Design the post that holds a 5 mm ceramic ball under a tilting platform; 450 a year.

Datum: the post's axis, with z = 0 on the top of the plate it stands on. The plate is 1.5 mm thick with a 3.2 mm hole, and below it is a block with an M3 thread 4.8 mm deep. The ball's centre is at z = 11.2. The ball has a 1.84 mm bore from below up to its centre, and is bonded on.

The ball is held in its seat by a flat fork, 0.4 mm thick, with a 4 mm slot, which bears about 1.5 mm below the ball's centre. The slot is open at one end: from 0.5 mm beyond the ball's centre it widens, to 7 mm at the fork's tip, 3 mm beyond the centre. The post leans 30° from square to that fork, along the slot, with its foot toward the open end, and the platform swings up to 14° from there and turns up to 21° each way. The post must never touch the fork.

It carries up to 6 N along its axis and 3.5 N across, at the ball. It is screwed home last, with the ball already in its seat, and can then be reached only from the side.

Everything on this part but one cross hole is round about one axis, so it is turned, and the hole is drilled. The narrow neck suggests a strong stainless steel: 17-4PH, hardened, then blackened.

The neck is 1.8 mm, a bonding fit in the ball's 1.84 mm bore, and ends at the ball's centre. It is thin so that the post can lean in the 4 mm slot. The side load bends it at its foot, 3.2 mm below the ball's centre: 3.5 × 3.2 = 11 N·mm, or about 20 MPa in a 1.8 mm section. That leaves plenty for knocks.

Below z = 8 the post widens in a cone to a 5 mm barrel, 5.5 mm high. Its flat shoulder sits on the plate. The M3 stud is 5.5 mm long: 1.5 goes through the plate and 4 into the thread, which is 4.8 deep, so the shoulder seats before the stud bottoms.

A 1.6 mm hole across the barrel takes a tommy bar, so the post can be tightened from the side.

The model, in CadQuery:

```python
"""Post."""

import cadquery as cq

POST_D = 5
POST_BARREL = 5.5
POST_CONE, POST_H, NECK_D, STUD, STUD_L, TOMMY_D = 8, 11.2, 1.8, 3, 5.5, 1.6
LEAD_IN = 0.3
POST_PROFILE = [(STUD / 2 - LEAD_IN, -STUD_L), (STUD / 2, LEAD_IN - STUD_L), (STUD / 2, 0),
                (POST_D / 2, 0), (POST_D / 2, POST_BARREL), (NECK_D / 2, POST_CONE), (NECK_D / 2, POST_H)]

post = (
    cq.Workplane("XZ")
    .polyline([(0, -STUD_L), *POST_PROFILE, (0, POST_H)])
    .close()
    .revolve(360, (0, 0, 0), (0, 1, 0))
)
tommy_hole = (
    cq.Workplane("XZ", origin=(0, 0, POST_BARREL / 2))
    .circle(TOMMY_D / 2)
    .extrude(POST_D, both=True)
)

result = post.cut(tommy_hole)
```
